- Middle section of a small servo's housing. It holds the motor, carries its heat outside and is clamped between two covers.
- Datum: middle of the lower end; z up, x toward the output.
- Covers meet it at z = 0 and 20.3, with a 40.5 x 20.2 mm outline and 1.2 mm corners. It passes a 41 x 20.5 mm opening.
- Motor: 17 mm across, at x = -9.3, z = 0.4 to 18.9, lowered in from above.
- Gear deck on top: a 6 mm round boss at x = -0.3 reaches 1.4 mm down and must be kept from turning.
- Four 2 mm screws pass right through at (±17.5, ±7.25). Two M1.6 screws enter 3.8 mm from above at (3.85, ±8).
- Circuit board: x = 0.6 to 18.9, 17.5 mm wide up to x = 15 and 9.6 mm beyond, top at z = 3.6; it mustn't lift. A 13.8 mm bearing well hangs above it at x = 10.2.
- 150 N from each screw; 2.8 W from the motor under load.
- Splashes and dust; 50,000 a year.

Heat rules out plastic, and everything the case holds runs along z, so one section can serve its whole height. I extrude it in aluminium 6063-T6, saw it, mill both ends and anodise it. At 50,000 a year the die is soon paid for.

The cradle is 17.2 mm across, which leaves 0.1 mm round the motor for heat-conducting filler. The outer walls are 1.2 mm, and 1.5 mm beside the motor.

The four screw channels are 2.3 mm wide and open into the larger rooms through 1.2 mm slits. Closed, each would need its own thin mandrel in the die; open, two mandrels form everything.

Two ribs at x = 3.85 take the M1.6 threads, and two slimmer ones stand at x = 11.5. All four are milled back to z = 3.8, which is 0.2 mm above the board, so they trap it. A notch 6.2 mm wide and 1.6 mm deep in the cradle's wall takes the deck's boss with 0.1 mm a side.

CAD program (build123d, mm):

```python
"""Middle case, drawn on the brief's datum. The heights of seams, board and gears in the constants count from the servo's base, 4 mm lower."""

import math
from dataclasses import dataclass
from build123d import *

LENGTH, WIDTH, CORNER_R = 40.5, 20.2, 1.2
LOWER_SEAM, UPPER_SEAM = 4.0, 24.3
CASE_HEIGHT = UPPER_SEAM - LOWER_SEAM
WALL = 1.2
LIP_PLAY = 0.1
CASE_SCREW_PITCH = (35, 14.5)
TOP_SCREW_X = 3.85
TOP_SCREW_Y = 8
TOP_SCREW_THREAD = 4.6
TOP_SCREW_DRILLED = 5.6
M16 = 1.6
M16_CORE = 1.25


@dataclass(frozen=True)
class Gear:
    """An involute spur gear with a tooth on +x."""
    module: float
    teeth: int
    shift: float
    tip_d: float
    pressure_angle: float = 20
    backlash: float = 0.01
    root_r: float = 0  # for moulded teeth; a hob leaves a fillet of its own

    @property
    def pitch_d(self):
        return self.module * self.teeth

    @property
    def root_d(self):
        return self.module * (self.teeth - 2.5 + 2 * self.shift)

    @property
    def base_d(self):
        return self.pitch_d * math.cos(math.radians(self.pressure_angle))

    def flank(self, d, tooth, side):
        """The point at diameter d on one side (1 or -1) of a tooth."""
        alpha, roll = math.radians(self.pressure_angle), math.acos(min(1, self.base_d / d))
        thick = self.module * (math.pi / 2 + 2 * self.shift * math.tan(alpha)) - self.backlash
        half = thick / self.pitch_d + math.tan(alpha) - alpha - math.tan(roll) + roll
        return polar(d / 2, 360 * tooth / self.teeth + side * math.degrees(half))


@dataclass(frozen=True)
class Cluster:
    """A compound gear: the pinion's teeth, turned down to a stub, are pressed into a star hole in the wheel."""
    wheel: Gear
    pinion: Gear
    wheel_z: tuple  # underside, top
    pinion_z: tuple  # both ends, stub included
    shoulder_z: float  # where the wheel seats on the full teeth
    stub_d: float
    pilot_d: float  # the hole that is broached to a star
    bore: float  # runs on its pin


def polar(r, angle):
    return r * math.cos(math.radians(angle)), r * math.sin(math.radians(angle))


PINION_BORE = 2.03  # a running fit on the 2 mm pins, with room for hardening and the wheel's press
SECOND = Cluster(Gear(0.3, 49, -0.5, 15.0, backlash=0.02), Gear(0.4, 10, 0.45, 5.1), (27.2, 32.9), (31.35, 35.7), 32.9, 4.4, 3.7, PINION_BORE)
THIRD = Cluster(Gear(0.4, 35, -0.45, 14.3), Gear(0.5, 10, 0.45, 6.4), (33.3, 35.5), (29.05, 35.7), 33.3, 5.2, 4.4, PINION_BORE)
OUTPUT_WHEEL = Gear(0.5, 32, -0.45, 16.5, backlash=0.015, root_r=0.3)  # moulded with round roots
OUTPUT_X = 10.2
CENTRE_X = OUTPUT_X - (OUTPUT_WHEEL.pitch_d + THIRD.pinion.pitch_d) / 2
MOTOR_X = CENTRE_X - (THIRD.wheel.pitch_d + SECOND.pinion.pitch_d) / 2
BUSH_BOSS_R = 3.0
MOTOR_D = 17
CRADLE_D, CHANNEL_D, CHANNEL_SLIT, LUG_R, RIB_R, PROFILE_R = 17.2, 2.3, 1.2, 2.3, 1.7, 0.4
BOARD_RIB_X, BOARD_RIB_R, RIB_CUT_X = 11.5, 1.1, (1, 13.4)
WEB_NOTCH_WIDE, WEB_NOTCH_DEEP = 2 * (BUSH_BOSS_R + LIP_PLAY), 1.6
BOARD_Z = 6.6
BOARD_THICK = 1.0
BOARD_TOP = BOARD_Z + BOARD_THICK
BOARD_LIFT = 0.2
BELOW = (Align.CENTER, Align.CENTER, Align.MAX)
CASE_SCREWS = [(i * CASE_SCREW_PITCH[0] / 2, j * CASE_SCREW_PITCH[1] / 2) for i in (-1, 1) for j in (-1, 1)]
TOP_SCREWS = [(TOP_SCREW_X, j * TOP_SCREW_Y) for j in (1, -1)]


def up(z, x=0):
    """A sketch plane at height z that looks up."""
    return Plane((x, 0, z), x_dir=(1, 0, 0), z_dir=(0, 0, 1))


def case_section():
    """The extrusion: motor cradle, a room for the electronics, four open screw channels and four ribs."""
    room_x, room_y, (screw_x, screw_y) = LENGTH / 2 - WALL, WIDTH / 2 - WALL, CASE_SCREWS[-1]
    with BuildSketch(mode=Mode.PRIVATE) as section:
        with Locations((MOTOR_X, 0)):
            Rectangle(room_x - MOTOR_X, 2 * room_y, align=(Align.MIN, Align.CENTER))
            Circle(MOTOR_D / 2 + WALL, mode=Mode.SUBTRACT)
            Circle(CRADLE_D / 2)
        with Locations(*[(screw_x + LUG_R, j * (screw_y + LUG_R)) for j in (-1, 1)]):
            RectangleRounded(4 * LUG_R, 4 * LUG_R, LUG_R, mode=Mode.SUBTRACT)
        with Locations(*[(x, y + math.copysign(1, y)) for x, y in TOP_SCREWS]):
            SlotCenterToCenter(2, 2 * RIB_R, rotation=90, mode=Mode.SUBTRACT)
        with Locations((BOARD_RIB_X, room_y), (BOARD_RIB_X, -room_y)):
            Circle(BOARD_RIB_R, mode=Mode.SUBTRACT)
        with Locations(*CASE_SCREWS):
            Circle(CHANNEL_D / 2)
        with Locations(Pos(screw_x, screw_y) * Rot(0, 0, -135), Pos(screw_x, -screw_y) * Rot(0, 0, 135)):
            Rectangle(LUG_R + 1, CHANNEL_SLIT, align=(Align.MIN, Align.CENTER))
        with Locations((-screw_x, 0)):
            Rectangle(CHANNEL_SLIT, 2 * screw_y)
        with Locations((-room_x, 0)):
            Rectangle(4, 2 * (screw_y - LUG_R), align=(Align.MIN, Align.CENTER))
        fillet(sharp_corners(section.sketch), PROFILE_R)
        rooms = section.sketch
        RectangleRounded(LENGTH, WIDTH, CORNER_R)
        add(rooms, mode=Mode.SUBTRACT)
    return section.sketch


def sharp_corners(sketch):
    """The vertices of an outline at which it turns by more than a few degrees."""
    corners = []
    for vertex in sketch.vertices():
        point = Vector(vertex)
        ways = [edge.tangent_at(end) for edge in sketch.edges() for end in (0, 1) if (edge.position_at(end) - point).length < 1e-5]
        if abs(ways[0].dot(ways[-1])) < 0.99:
            corners.append(vertex)
    return corners


with BuildPart() as case:
    extrude(case_section(), CASE_HEIGHT, dir=(0, 0, 1))
    # the four ribs are cut back to just above the board, and keep it from lifting
    with BuildSketch(up(0, sum(RIB_CUT_X) / 2)):
        Rectangle(RIB_CUT_X[1] - RIB_CUT_X[0], WIDTH - 2 * WALL)
    extrude(amount=BOARD_TOP + BOARD_LIFT - LOWER_SEAM, mode=Mode.SUBTRACT)
    # a notch in the cradle clocks the deck by its centre boss
    with Locations((CENTRE_X, 0, CASE_HEIGHT)):
        Box(2 * BUSH_BOSS_R, WEB_NOTCH_WIDE, WEB_NOTCH_DEEP, align=BELOW, mode=Mode.SUBTRACT)
    # M1.6 holes for the top screws
    with Locations(*[(x, y, CASE_HEIGHT) for x, y in TOP_SCREWS]):
        Cylinder(M16 / 2, TOP_SCREW_THREAD, align=BELOW, mode=Mode.SUBTRACT)
        Cylinder(M16_CORE / 2, TOP_SCREW_DRILLED, align=BELOW, mode=Mode.SUBTRACT)

result = case.part
```
